Please design the plate that closes the opening in the floor of a pool robot's hull. We need 30,000 a year.

Datum: x from the front axle toward the tail, y from the middle, z from the pool floor.

- The hull's recess runs from x = 81.5 to 302.9. Its half width is 143.5 at the front, 138.2 at x = 215 and 118.9 at the back, and its edges lean in by 3° going up. It is 2.6 deep, and the plate lies flush.
- The underside is at z = 22.5 up to x = 110, then rises to 36.5 at x = 322.
- The opening spans x = 108 to 292. It is about 250 wide up to x = 200 and narrows to 80 from x = 236 on.
- Hull seats with 3.3 pilots, each at the top of a round well 14.6 across: (93, ±133.6) at z = 30 and (283, ±107) at z = 41.4.
- Screws to be reached through the plate, heads 8 across: (250, ±120), heads at z = 125.5 to 129, and (262, ±50.6), heads at z = 33.5 to 37.
- A cable clamp is screwed down at (216, 96), z = 85.
- A motor block lies above z = 40. Screw heads 8 across hang from it down to z = 36.5; those over the opening are at (179.6, ±104) and (215, ±50.6).

It meets chlorinated water, sun and knocks from pool steps. Trapped water must get out.

The plate has to lie flush, carry one tall clamp seat and resist knocks. I mould it in ASA, which stands sun and pool water.

The wall is 2.6 mm and follows the rising underside, so it fills the recess. At each hull seat a cup 13.8 mm wide rises into the hull. The screw head sits 4.5 mm up inside it, so a 3.5 mm head stays 1 mm inside the plate's face.

Three cross ribs at x = 125, 155 and 185 stiffen the wide part. They stop at z = 38, 2 mm under the block. The rib at x = 185 passes 0.5 mm behind the block's two screw heads at x = 179.6, so it can't move forward or grow thicker.

The clamp's post is 8 mm across at the top. It stands about 53 mm above the plate, so two gussets brace it up to z = 69. It is cored from below, which avoids a thick, sinking root.

Four 10 mm holes let a driver reach the four screws. The two heads at x = 262 sit inside their holes, about 1 mm in from the plate's face, so these holes must clear the 8 mm heads too. Three 3 mm holes at x = 275 let water out when the nose is raised. Four fins and two strakes run along the underside.

CAD program (FreeCAD, mm):

```python
"""Base plate."""

import math
import FreeCAD as App
import Part
from FreeCAD import Vector

WALL = 3.0
DRAFT = 0.8
BODY_SCREW = (4.2, 3.3, 4.6, 8.6)
FLOOR_Z = 22.5
KEEL = [(110, FLOOR_Z, 900), (322, 36.5, 48), (350, 125, 0)]  # x, z, corner radius
SHELL_SCREWS = [(27, 136, 96), (250, 120, 132), (323, 106, 150)]  # x, y, height of the joint
PILLAR_DRAFT = 0.55
CABLE_CLIPS = [(-16, 84, 139), (216, 96, 85)]
BASE_PLATE = [(82, 0, 0), (82, 143, 14), (215, 138, 300), (303, 119, 16), (303, 0, 0)]  # x, y, corner radius
BASE_WALL = 2.6
BASE_FINS, BASE_STRAKES = (-27, -9, 9, 27), (-62, 62)
WEEP_HOLES, WEEP_X, WEEP_D = (-18, 0, 18), 275, 3  # y of each; hung by the handle at its nose, the robot drains through the pump's outlet in its tail
BASE_SCREWS, CUP_D, CUP_DEPTH = [(93, 133.6), (283, 107)], 14, 4.5
BLOCK_SCREWS = [(34.4, 117.4), (262, 50.6)]


def mirrored(half):
    """A whole plan outline from its right half, which starts and ends on the middle line."""
    return [*half[1:-1], *((x, -y, r) for x, y, r in half[-2:0:-1])]


def moved_in(points, by):
    """A closed polygon with every side moved inward. Corner radii follow."""
    flat = [Vector(p[0], p[1], 0) for p in points]
    hand = math.copysign(1, sum(a.x * b.y - a.y * b.x for a, b in zip(flat, flat[1:] + flat[:1])))
    out = []
    for k, p in enumerate(flat):
        a, b = (p - flat[k - 1]).normalize(), (flat[(k + 1) % len(flat)] - p).normalize()
        q = p + Vector(-a.y - b.y, a.x + b.x, 0) * (hand * by / (1 + a.dot(b)))
        radius = points[k][2] if len(points[k]) > 2 else 0
        out.append((q.x, q.y, radius and max(radius - by * hand * math.copysign(1, a.cross(b).z), 0.4)))
    return out


def outline(points, inset=0.0, z=0.0):
    """A closed wire through (u, v) or (u, v, corner radius), at height z."""
    points = moved_in(points, inset)
    flat, arcs, ends = [Vector(p[0], p[1], z) for p in points], [], []
    for k, p in enumerate(flat):
        a, b, radius = (flat[k - 1] - p).normalize(), (flat[(k + 1) % len(flat)] - p).normalize(), points[k][2]
        half = math.acos(max(-1, a.dot(b))) / 2
        ends.append((p + a * (radius / math.tan(half)), p + b * (radius / math.tan(half))))
        if radius:
            middle = p + (a + b).normalize() * (radius / math.sin(half) - radius)
            arcs.append([Part.Arc(ends[k][0], middle, ends[k][1]).toShape()])
        else:
            arcs.append([])
    edges = []
    for k in range(len(flat)):
        edges += arcs[k]
        edges.append(Part.LineSegment(ends[k][1], ends[(k + 1) % len(flat)][0]).toShape())
    return Part.Wire(edges)


def prism(points, start, end, inset=0.0, draft=0.0):
    """An outline drawn out from height start to height end, narrowing by the draft in degrees."""
    last = inset + abs(end - start) * math.tan(math.radians(draft))
    return Part.makeLoft([outline(points, inset, start), outline(points, last, end)], True, True)


def side_prism(points, half_width=200, inset=0.0):
    """An outline in x and z, drawn out to both sides of the middle."""
    solid = Part.Face(outline(points, inset, -half_width)).extrude(Vector(0, 0, 2 * half_width))
    return solid.rotated(Vector(0, 0, 0), Vector(1, 0, 0), 90)


def oblong(u0, u1, v0, v1, radius=0):
    return [(u0, v0, radius), (u1, v0, radius), (u1, v1, radius), (u0, v1, radius)]


def peg(d, start, end, at=(0, 0), draft=DRAFT):
    """A round boss or core pin, d across at its start, narrowing toward its end."""
    tip = d / 2 - abs(end - start) * math.tan(math.radians(draft))
    return Part.makeCone(d / 2, tip, abs(end - start), Vector(*at, start), Vector(0, 0, end - start))


def rod(d, start, end, at=(0, 0)):
    return Part.makeCylinder(d / 2, abs(end - start), Vector(*at, min(start, end)))


def both(*shapes):
    return [s for shape in shapes for s in (shape, shape.mirror(Vector(0, 0, 0), Vector(0, 1, 0)))]


def pilot(screw, start, end, at=(0, 0)):
    """The cored hole that a thread former bites into, from its mouth to its floor."""
    return peg(screw[1], start, end, at, 0.55)


def tab_link(at, toward, start, end, width=2.0):
    """The rib that ties a free-standing boss to a wall."""
    way = (Vector(*toward, 0) - Vector(*at, 0)).normalize()
    side = Vector(-way.y, way.x, 0) * (width / 2)
    a, b = Vector(*at, 0) + way * 3, Vector(*toward, 0)
    return prism([(p.x, p.y) for p in (a - side, b - side, b + side, a + side)], start, end, draft=0.55)


def over_keel(w=0.0):
    """All that lies w or more above the underside."""
    return side_prism([(0, 200), (0, FLOOR_Z), *KEEL, (KEEL[-1][0], 200)], inset=w)


def keel_z(x):
    (x0, z0, _), (x1, z1, _) = KEEL[:2]
    return z0 + max(x - x0, 0) * (z1 - z0) / (x1 - x0)


def cup(at, top, foot, d=CUP_D):
    """A hollow screw seat that rises from an underside: (its outside, the screw's well)."""
    return peg(d, top, foot, at, -PILLAR_DRAFT), peg(d - 4.6, top - WALL, foot - 4, at, -PILLAR_DRAFT)


def base_cup_z(x):
    return keel_z(x) + CUP_DEPTH + WALL


def fin(y, front, back, depth, half):
    blade = side_prism([
        (front, keel_z(front) + 1.5),
        (front + 0.7 * (back - front), keel_z(back) - depth, 60),
        (back, keel_z(back) - depth, 3),
        (back + 3, keel_z(back) + 1.7),
    ])
    return blade.common(prism(oblong(80, 320, y - half, y + half), 42, 15, draft=1))


x, y, z = CABLE_CLIPS[1]
seats = [cup(at, base_cup_z(at[0]), 15, CUP_D - 0.2) for at in BASE_SCREWS]
gussets = [tab_link((x, y), toward, 20, z - 16, 2.4) for toward in ((x - 13, y), (x, y - 13))]
ribs = [prism(oblong(u - 0.9, u + 0.9, -v, v), 38, 20, draft=-0.55) for u, v in ((125, 118), (155, 118), (185, 116))]
pillar = peg(BODY_SCREW[3] - 0.6, z, 20, (x, y), -0.55)

plate = prism(mirrored(BASE_PLATE), 10, 110, -0.8, 3).common(over_keel()).cut(over_keel(BASE_WALL))

inside = over_keel(1)
features = [feature.common(inside) for feature in (*both(*(outside for outside, _ in seats)), *ribs, *gussets, pillar)]
plate = plate.fuse(features).removeSplitter()

fins = [fin(v, 180, 286, 6, 1.3) for v in BASE_FINS]
strakes = [fin(v, 100, 190, 4.5, 1.2) for v in BASE_STRAKES]
plate = plate.fuse(fins + strakes).removeSplitter()

holes = [
    *both(*(bore for _, bore in seats), *(rod(BODY_SCREW[2], 20, 50, at) for at in BASE_SCREWS)),
    pilot(BODY_SCREW, z, z - 14, (x, y)),
    peg(4, 20, z - 13, (x, y), 0.55),
    *both(*(peg(10, 20, 45, at, -DRAFT) for at in (SHELL_SCREWS[1][:2], BLOCK_SCREWS[1]))),
    *(peg(WEEP_D, 30, 45, (WEEP_X, v), -DRAFT) for v in WEEP_HOLES),
]
result = plate.cut(holes).removeSplitter()
Part.show(result)
```
